Two rubber duckbill valves sit one behind the other in the inlet of a small vacuum pump, so that one still holds if the other leaks. This part keeps them apart.

- Tunnel: 5.1 mm bore; its depth will be drilled to suit.
- Valves: 3.2 mm long overall, body 2.8 mm across, flange 5 mm across and 0.6 mm thick. The flange is squeezed to 0.48 mm in use.
- The part bears on the first valve's flange from above, and carries the second valve's flange.
- The first valve's lips must open freely inside it.
- A threaded retainer presses the stack together.
- Damp air with traces of sweat; taken out by hand for cleaning.
- 200 pumps a year, one in each.

A ring round the first valve's body does the job. It is acetal, which sweat doesn't corrode and which cuts cleanly from rod on the lathe.

The length comes from the valve. Above its squeezed flange, 3.2 − 0.48 = 2.72 mm of body stands up. A 3 mm ring leaves 0.28 mm between the lips and the next flange.

The bore is 3.2 mm, which leaves 0.2 mm round the body so the lips can spread. The outside is 5.02 mm, so the ring drops into the 5.1 mm tunnel and out again, yet stays centred on the flanges. Both outer edges have 0.3 mm chamfers to find the tunnel. That leaves a land 0.6 mm wide to squeeze the rubber. The ring is the same at both ends, so it can't go in the wrong way round.

The part in CadQuery (millimetres):

```python
"""Valve spacer."""

import cadquery as cq

RUNNING = 0.08
TUNNEL_D = 5.1
TUNNEL_NECK_D = 3.2
SPACER_L = 3


spacer = (
    cq.Workplane("XY")
    .circle((TUNNEL_D - RUNNING) / 2)
    .extrude(SPACER_L)
    .edges("%CIRCLE")
    .chamfer(0.3)
    .faces(">Z")
    .workplane()
    .hole(TUNNEL_NECK_D)
)

result = spacer
```
